- Leads smoke from a stove's top into the pipe and houses the damper. 350 °C; 2,000 a year.
- Datum: centre of its foot, on the stove's flat top.
- Collar below: oblong, 200 x 102 mm outside, long side across, 24 mm high, cemented. Its ears take an M6 tie bolt, front to back, 43 mm up.
- Pipe: 125 mm spigot, 28 mm long, pushed down into the top and kept by an M6 screw at the rear.
- Damper: plate 116 mm across on an 8 mm spindle that runs left to right, 129 mm up. A grip on the right and a spring on the left rub on faces 72 mm from the centre.
- With the damper shut, at least 20 cm² stays open.
- A lifting lid comes to 82 mm ahead of the centre.

The hood has to change from oblong to round, carry pivots and stand 350 °C. Grey iron cast on its back does this in one piece, with one core held at both open ends.

The skirt is 106 mm deep inside, which leaves 2 mm for cement round the collar. Outside it is 116 mm deep, and the tie bolt's bosses reach 61 mm from the centre, clear of the lid.

Above the skirt the wall runs into a round outlet of 128 mm bore. That gives the pipe 1.5 mm all round. Round the shut damper it leaves π(64² − 58²) = 23 cm², less 1 cm² for the spindle.

A 3 mm ledge, 30 mm below the top, keeps even a longer pipe 8 mm above the spindle. The spindle's bosses end in the two rubbing faces; their holes are 8.5 mm, loose enough to turn when hot. A boss at the rear is tapped for the pipe's screw.

The part in FreeCAD (millimetres):

```python
"""Flue hood."""

import FreeCAD as App
import Part
from FreeCAD import Vector

WALL = 5
M6_HOLE = 6.6
HOOD_H = 171
HOOD_R = 58
HOOD_STRAIGHT = 98
HOOD_SKIRT = 34
HOOD_CONE = 111
OUTLET_R, OUTLET_BORE, BEAD_R, BEAD_H = 70, 128, 74, 7  # takes the spigot of a 125 mm stove pipe
TIE_Z = 43
TIE_SEAT = 61
SPINDLE_Z = 129
SPINDLE_SEAT = 72
BOSS_R = 9
PIPE_DEPTH, PIPE_LEDGE, PIPE_SCREW_Z = 30, 3, 156  # a ledge keeps any pipe off the damper, and a screw at the back holds it
PIVOT_HOLE = 8.5

X, Y, Z = Vector(1, 0, 0), Vector(0, 1, 0), Vector(0, 0, 1)


def slot(straight, r, z):
    s = straight / 2
    a, b = Vector(-s, r, z), Vector(s, r, z)
    c, d = Vector(s, -r, z), Vector(-s, -r, z)
    return Part.Wire([
        Part.LineSegment(a, b).toShape(),
        Part.Arc(b, Vector(s + r, 0, z), c).toShape(),
        Part.LineSegment(c, d).toShape(),
        Part.Arc(d, Vector(-s - r, 0, z), a).toShape(),
    ])


def hood_body(inset):
    r = HOOD_R - inset
    top_r = OUTLET_R - 1.2 - inset * 1.1
    sections = [
        slot(HOOD_STRAIGHT, r, 0),
        slot(HOOD_STRAIGHT, r, HOOD_SKIRT),
        slot(1, top_r, HOOD_CONE + 1),
    ]
    return Part.makeLoft(sections, True, True)


bore, ledge = OUTLET_BORE / 2, HOOD_H - PIPE_DEPTH

# outlet with its rounded bead
bead = Part.makeCylinder(BEAD_R, BEAD_H, Vector(0, 0, HOOD_CONE))
bead = bead.makeFillet(3, [e for e in bead.Edges if isinstance(e.Curve, Part.Circle)])
outlet = Part.makeCylinder(OUTLET_R, HOOD_H - HOOD_CONE, Vector(0, 0, HOOD_CONE))

# bosses for the tie, the spindle and the pipe screw
tie_boss = Part.makeCylinder(BOSS_R, 2 * TIE_SEAT, Vector(0, -TIE_SEAT, TIE_Z), Y)
spindle_boss = Part.makeCylinder(BOSS_R, 2 * SPINDLE_SEAT, Vector(-SPINDLE_SEAT, 0, SPINDLE_Z), X)
screw_boss = Part.makeCylinder(BOSS_R, BEAD_R, Vector(0, 0, PIPE_SCREW_Z), Y)

hood = (
    hood_body(0)
    .fuse(bead.fuse(outlet).removeSplitter())
    .fuse(tie_boss)
    .fuse(spindle_boss)
    .fuse(screw_boss)
)

# hollow inside
hood = hood.cut(hood_body(WALL)).cut(
    Part.makeCylinder(bore, HOOD_H, Vector(0, 0, HOOD_CONE + 1))
)

# pipe ledge
profile = Part.makePolygon([
    Vector(bore + 1, 0, ledge),
    Vector(bore - PIPE_LEDGE, 0, ledge),
    Vector(bore - PIPE_LEDGE, 0, ledge - 3),
    Vector(bore + 1, 0, ledge - 7),
    Vector(bore + 1, 0, ledge),
])
hood = hood.fuse(Part.Face(profile).revolve(Vector(0, 0, 0), Z, 360))

# holes
hood = (
    hood
    .cut(Part.makeCylinder(M6_HOLE / 2, 2 * HOOD_H, Vector(0, -HOOD_H, TIE_Z), Y))
    .cut(Part.makeCylinder(PIVOT_HOLE / 2, 2 * HOOD_H, Vector(-HOOD_H, 0, SPINDLE_Z), X))
    .cut(Part.makeCylinder(3, 12, Vector(0, BEAD_R - 12, PIPE_SCREW_Z), Y))  # tapped M6
)

result = hood.removeSplitter()
Part.show(result)
```
